A cast suspension arm carries a road wheel beside it, and this fixed axle links the two. Taking the arm's inner face as zero, the arm is 38 mm thick with a 25 mm bore, and the wheel's two 25 × 47 × 12 mm bearings, with a 12 mm ring between them, occupy 96 to 132 mm. Up to 2,000 N acts across the axle at 114 mm, when half the laden vehicle rests on this wheel. It works in mud and water; 200 a year are wanted.

The load acts 76 mm outside the arm, so the moment at the arm's face is 2,000 × 76 = 152 N·m. At 25 mm diameter that means 99 MPa, well within C45 bar.

A 30 mm collar from 38 to 96 mm fills the gap between arm and wheel. One shoulder seats on the arm and the other on the bearing's inner ring. The seats on either side are 24.98 mm, a slip fit in both.

Each end is tapped M10, 22 mm deep, for a screw with a large washer. The axle stops 0.5 mm short of the arm's face and of the outer bearing, so the washers clamp those parts and not the axle's own ends. The inner drilled hole ends about 8 mm before the arm's outer face, where the bending is greatest.

The model, in CadQuery:

```python
"""Middle axle."""

from math import radians, tan
import cadquery as cq

EDGE = 0.5  # lead-in chamfer
SLIP = 0.02  # play of a slip fit
PITCH = {3: 0.5, 4: 0.7, 6: 1, 8: 1.25, 10: 1.5, 12: 1.75, 20: 2.5}  # ISO 261
TAP_DRILL = {6: 5, 8: 6.8, 10: 8.5, 12: 10.2}
TRACK_X = 280
ARM_X = 166
ARM_W = 38
SHAFT = 25
BEARING_W = 12
COLLAR = 30
RING_L = 12
NIP = 0.5
END_TAP = 22
MIDDLE_W = 2 * BEARING_W + RING_L
MIDDLE_IN, MIDDLE_OUT = TRACK_X - MIDDLE_W / 2, TRACK_X + MIDDLE_W / 2


def pilot_depth(size, depth):
    return depth + 3 * PITCH[size]


def drill_point(diameter):
    return diameter / 2 / tan(radians(59))


def tapped(size, depth):
    """A blind tapped hole below z = 0, with the rest of its drilled hole."""
    core, deep = TAP_DRILL[size], pilot_depth(size, depth)
    return (
        cq.Workplane("XZ")
        .polyline([(0, 0), (size / 2, 0), (size / 2, -depth), (core / 2, -depth),
                   (core / 2, -deep), (0, -deep - drill_point(core))])
        .close()
        .revolve(360, (0, 0), (0, 1))
    )


start = NIP
shoulders = (ARM_W, MIDDLE_IN - ARM_X)
end = MIDDLE_OUT - NIP - ARM_X
seat = SHAFT - SLIP

shaft = (
    cq.Workplane("XY", origin=(0, 0, start))
    .circle(seat / 2)
    .extrude(end - start)
    .edges("%CIRCLE")
    .chamfer(EDGE)
)
collar = (
    cq.Workplane("XY", origin=(0, 0, shoulders[0]))
    .circle(COLLAR / 2)
    .extrude(shoulders[1] - shoulders[0])
    .edges("%CIRCLE")
    .chamfer(EDGE)
)
end_tap = tapped(10, END_TAP)

result = (
    shaft.union(collar)
    .cut(end_tap.translate((0, 0, end)))
    .cut(end_tap.rotate((0, 0, 0), (1, 0, 0), 180).translate((0, 0, start)))
)
```
